The camera of a toy drone, an 8 x 8 x 2.5 mm module with one cut corner of 1.2 mm and a 6 mm lens tube 5.6 mm long with a 5.2 mm front 0.7 mm long, needs a holder that points it straight ahead and finishes the nose. Taking x forward from the craft's centre and the lens axis as zero for height, the nose skin ends at x 106 with an 8.6 mm hole on the axis; behind it a cradle offers a front wall at x 101.5, crush beads at x 97 that push forward, and two rails with their tops 5.2 mm below the axis and a 5 mm space between them, while a foam pad presses down from above with about 3 N. The camera is loaded from behind, the lens must survive nose-first bumps, and 50,000 are wanted yearly.

The cradle locates by flat faces, so the body is a block 10.4 mm square and 4.5 long that fills the space between front wall and beads. A key 4.8 mm wide below it drops between the rails and stops it from turning or shifting sideways.

The module sits in an 8.1 mm pocket with the same cut corner, so it goes in one way up only. The pocket flares to 8.8 at its mouth for easy loading, and its 1 mm floor sets the camera's depth. Nothing in the pocket's shape stops the module from sliding back out, so it is glued: two dabs at its rear edges, in the 1 mm of pocket left behind it, hold it against that floor.

In front, a barrel of 8.4 mm passes the nose hole with 0.1 mm all round and ends at x 107.2, 1.2 beyond the skin. Its lip narrows to a 5.5 mm opening and stands 0.4 mm ahead of the lens front, so a bump meets plastic first.

Everything lies along one axis, so a simple mould opens along it. I choose ABS for its good surface and steady size.

CAD program (CadQuery, mm):

```python
"""Lens surround."""

import cadquery as cq

DRAFT = 0.7
BARREL_D = 8.4
LENS_OPENING = 5.5
BARREL_END = 107.2
HOLDER_X, HOLDER_W = (97.0, 101.5), 10.4
HOLDER_KEY = (4.8, 1.0)
CAMERA_W = 8.0
CAMERA_LENS_D = 6.0
CAMERA_PLAY, CAMERA_KEY = 0.1, 1.2


def holder_block():
    """The square body of the lens surround, round the lens axis."""
    outline = cq.Sketch().rect(HOLDER_W, HOLDER_W).vertices().fillet(1.2)
    return along_lens(HOLDER_X[0]).placeSketch(outline).extrude(HOLDER_X[1] - HOLDER_X[0], taper=DRAFT)


def along_lens(x):
    return cq.Workplane("YZ", origin=(x, 0, 0))


def camera_outline(grow=0.0):
    """The camera's square with its one cut corner."""
    h = (CAMERA_W + grow) / 2
    points = [(-h, -h), (h, -h), (h, h - CAMERA_KEY), (h - CAMERA_KEY, h), (-h, h), (-h, -h)]
    return cq.Sketch().polygon(points).vertices("<X or <Y").fillet(0.5)


def make_lens_surround():
    """Holds the camera in the nose; built round the lens axis, at its x in the craft."""
    back, front = HOLDER_X
    key_outline = cq.Sketch().rect(HOLDER_KEY[0], 2 * HOLDER_KEY[1]).vertices().fillet(0.4)
    key = (
        cq.Workplane("YZ", origin=(back, 0, -HOLDER_W / 2))
        .placeSketch(key_outline)
        .extrude(front - back - 1, taper=DRAFT)
    )
    barrel = along_lens(front).circle(BARREL_D / 2).extrude(BARREL_END - front, taper=DRAFT)
    surround = holder_block().union(key).union(barrel).edges(">X").fillet(0.7)

    # the pocket is close at its floor and has a lead-in
    levels = ((back, 0.7), (back + 0.6, 0.06), (front - 1, 0))
    outlines = [
        camera_outline(CAMERA_PLAY + grow).moved(cq.Location(cq.Vector(0, 0, x - back)))
        for x, grow in levels
    ]
    pocket = along_lens(back).placeSketch(*outlines).loft(ruled=True)

    bore = (
        along_lens(front - 1)
        .circle(CAMERA_LENS_D / 2 + 0.15)
        .extrude(BARREL_END - front, taper=DRAFT)
    )
    opening = along_lens(BARREL_END).circle(LENS_OPENING / 2).extrude(-1.5)
    return surround.cut(pocket).cut(bore).cut(opening)


result = make_lens_surround()
```
